Each of two propeller motors in a pool cleaner needs an end piece that holds it, closes its port in the sealed pod and lets the shaft out. Datum: motor face, z outward along the shaft.

- Motor: 35.8 across, pilot 13 x 4.5, two M3 holes at radius 12.5, at 135° and -45°, with sealing washers 7.5 x 1. Peak torque 0.25 N m; about 13 W of heat.
- Shaft 3.175; lip seal 10 x 4. The propeller starts at z 12.
- Pod port: bore 43.5, 3 deep, then 40.6; O-ring 40 x 2. Its collar, 48.6 across, ends at z 0. Two bosses for 2.9 mm screws end at z 3, radius 29, at 45° and 225°.
- Propeller guard: starts at z 3, bore 41.9, outside 46.1; centre it.
- 5 m of water outside, which is 50 kPa, and a little more once the pod has cooled.
- 100,000 a year.

Two seals depend on this piece keeping its size when warm and wet. Glass-filled PBT does, where nylon would swell. It is injection moulded.

The spigot is 40.3 across, which leaves 1.6 mm for the 2 mm O-ring, a squeeze of a fifth. The seal's bore is 9.76, a press fit of 0.24. Its shoulder is on the motor's side, so the water pushes the seal onto it. The bore ends at z 10.7, 1.3 short of the propeller.

A recess takes the motor's pilot and centres the shaft in the seal. The sealing washers are sunk 1 mm, flush with the face. A rim 1.5 high centres the guard with 0.12 a side. The two ears step up onto the bosses, and start outside the guard's wall.

The model, in CadQuery:

```python
"""Motor cap. The motor's face lies on z = 0."""

import math
import cadquery as cq


def polar(radius, degrees):
    return radius * math.cos(math.radians(degrees)), radius * math.sin(math.radians(degrees))


CLEAR = {2.2: 2.5, 2.9: 3.3, 3.5: 3.9}
MOTOR_D = 35.8
MOTOR_PILOT, MOTOR_SCREWS = (13, 4.5), [polar(12.5, 135), polar(12.5, -45)]
BONDED_SEAL = (7.5, 1)  # under each motor screw, sunk flush
COLLAR_D = 48.6
EAR_R = 29
CAP_SCREWS = [polar(EAR_R, 45), polar(EAR_R, 225)]
CAP_T, SEAL_AT, SEAL = 3, 6.2, (10, 4)
DUCT_D, DUCT_WALL = 41.9, 2.1


def turned(*profile):
    """A body of revolution about z from corners (radius, z)."""
    return cq.Workplane("XZ").polyline(profile).close().revolve(360, (0, 0, 0), (0, 1, 0))


pilot_d, pilot_l = MOTOR_PILOT
mouth = SEAL_AT + SEAL[1] + 0.5

tabs = (
    cq.Workplane("XY")
    .rect(2 * EAR_R, 7.6)
    .extrude(CAP_T)
    .rotate((0, 0, 0), (0, 0, 1), 45)
    .intersect(cq.Workplane("XY").circle(EAR_R - 3.6).extrude(CAP_T))
)
# the ears lie on the pod's bosses, beside the guard
ears = (
    cq.Workplane("XY", origin=(0, 0, CAP_T))
    .slot2D(2 * EAR_R + 7.6, 7.6)
    .extrude(CAP_T)
    .rotate((0, 0, 0), (0, 0, 1), 45)
    .cut(cq.Workplane("XY", origin=(0, 0, CAP_T)).circle(DUCT_D / 2 + DUCT_WALL + 0.25).extrude(CAP_T))
)
cap = cq.Workplane("XY").circle(COLLAR_D / 2).extrude(CAP_T).union(tabs).union(ears)

cap = cap.union(turned((MOTOR_D / 2 + 0.15, 0), (20.15, 0), (20.1, -5.4), (19.6, -6), (MOTOR_D / 2 + 0.25, -6)))  # spigot for an O-ring 40 x 2
cap = cap.union(turned((18.8, CAP_T), (DUCT_D / 2 - 0.12, CAP_T), (DUCT_D / 2 - 0.15, CAP_T + 1.1), (DUCT_D / 2 - 0.55, CAP_T + 1.5), (18.9, CAP_T + 1.5)))  # centres the guard
cap = cap.union(turned((0, CAP_T), (8.4, CAP_T), (8.3, SEAL_AT), (7.5, SEAL_AT + 1.1), (7.4, mouth), (0, mouth)))
bore = SEAL[0] / 2 - 0.12
cap = cap.cut(turned((0, 0), (pilot_d / 2 + 0.4, 0), (pilot_d / 2 + 0.05, 0.4), (pilot_d / 2 + 0.05, pilot_l + 0.2), (2.5, pilot_l + 0.2), (2.5, SEAL_AT), (bore, SEAL_AT), (bore, mouth - 0.5), (bore + 0.4, mouth), (0, mouth)))

cap = (
    cap.copyWorkplane(cq.Workplane("XY", origin=(0, 0, CAP_T)))
    .pushPoints(MOTOR_SCREWS)
    .cboreHole(2 * 1.7, BONDED_SEAL[0] + 0.3, BONDED_SEAL[1])
)
cap = (
    cap.copyWorkplane(cq.Workplane("XY", origin=(0, 0, 2 * CAP_T)))
    .pushPoints(CAP_SCREWS)
    .hole(CLEAR[2.9])
)

result = cap
```
